A rover's electronics ride in a closed box, 260 mm high. This part is one of its vertical corner edges. Datum: the box's outer corner line, with z = 0 at half height.

- At each end a cast corner piece takes over beyond z = ±109. Its tongues lie 4.5 mm in from both outer faces and have M3 threads 16 mm from the corner, at z = ±100.
- Two walls, 1.5 mm thick, lie flush with the outer faces and end 10.25 mm from the corner.
- Their M3 screws sit 16 mm from the corner. Those at z = ±100 go on into the corner piece; those at z = 0 must be held here.
- Room: 30 mm inward from each outer face.
- Load: lids and a leaning hand; no wheel loads.
- People grip this edge.
- Dry dust. 8 a year.

Eight short edges a year call for a stock profile, sawn to 218 mm, drilled and tapped. I use 6063-T6 case profile, anodised.

The section is an angle with 21 mm legs. Its outer 10 mm form a bead, rounded to 5 mm for the hand. Beside the bead each leg steps in by 1.5 mm, so a wall lies flush and its cut edge is hidden, with 0.25 mm of play.

The legs are 3 mm thick. That puts their inner faces 4.5 mm from the outside, flat on the tongues, and gives an M3 thread six turns at z = 0. At z = ±100 the holes are 3.4 mm clear, so one screw pulls wall, edge and corner piece together. A small groove runs along each side of the bead's round.

CAD program (CadQuery, mm):

```python
"""Upright rail."""

import cadquery as cq

CLEAR = {3: 3.4, 4: 4.5, 5: 5.5, 6: 6.6, 8: 9}
BODY_L, BODY_W, BODY_H = 800, 600, 260
SKIN_T = 1.5
RAIL_W, RAIL_BEAD, RAIL_R, RAIL_T = 21, 10, 5, 3
RAIL_IN = SKIN_T + RAIL_T
RAIL_GROOVE = [(5.5, 0), (5.5, 0.6), (6.5, 0.6), (6.5, 0)]  # one on each side of the bead's round
RAIL_FLANK = [*RAIL_GROOVE, (RAIL_BEAD, 0), (RAIL_BEAD, SKIN_T), (RAIL_W, SKIN_T), (RAIL_W, RAIL_IN)]
RAIL_SECTION = [(0, 0), *RAIL_FLANK, (RAIL_IN, RAIL_IN), *[(v, u) for u, v in RAIL_FLANK[::-1]]]
JOINT_LEG = 38  # of a corner joint, along the level edges
SCREW_LINE, JOINT_SCREW, RAIL_SCREW = 16, 30, 42  # from the body's edges
LONG_SCREWS, CROSS_SCREWS, UPRIGHT_SCREWS = (-242, -120, 0, 120, 242), (-128, 0, 128), (0,)
THUMB_SCREWS = (-195, 195)
BULKHEAD_X = (134, -132)  # front faces of the webs
FLANGE_FAR = 30
SEAM_SCREW = BULKHEAD_X[0] - FLANGE_FAR  # the middle lid's front row
RAILS = {"long": (BODY_L, JOINT_LEG, RAIL_SCREW, (*LONG_SCREWS, SEAM_SCREW)),  # edge, the joint's share of it, the joint's screw, tapped holes
         "cross": (BODY_W, JOINT_LEG, RAIL_SCREW, (*CROSS_SCREWS, *THUMB_SCREWS)),
         "upright": (BODY_H, RAIL_W, JOINT_SCREW, UPRIGHT_SCREWS)}


def drill(body, places, d, depth):
    for plane, origin, way in (("XZ", (0, SKIN_T, 0), -1), ("YZ", (SKIN_T, 0, 0), 1)):
        holes = cq.Workplane(plane, origin=origin).pushPoints(places).circle(d / 2).extrude(way * depth)
        body = body.cut(holes)
    return body


def rail_holes(kind):
    """Holes in both flanges of a rail: clear at the corner joints, tapped between them."""
    edge, _, screw, taps = RAILS[kind]
    both = lambda at: [(SCREW_LINE, z) for z in at]
    return both((screw - edge / 2, edge / 2 - screw)), both(taps)


kind = "upright"

clear, tapped = rail_holes(kind)
half = RAILS[kind][0] / 2 - RAILS[kind][1]
part = (
    cq.Workplane("XY", origin=(0, 0, -half))
    .polyline(RAIL_SECTION)
    .close()
    .extrude(2 * half)
    .edges("|Z")
    .edges(cq.selectors.NearestToPointSelector((0, 0, 0)))
    .fillet(RAIL_R)
)
part = drill(part, clear, CLEAR[3], RAIL_T)
part = drill(part, tapped, 3, RAIL_T)

result = part
```
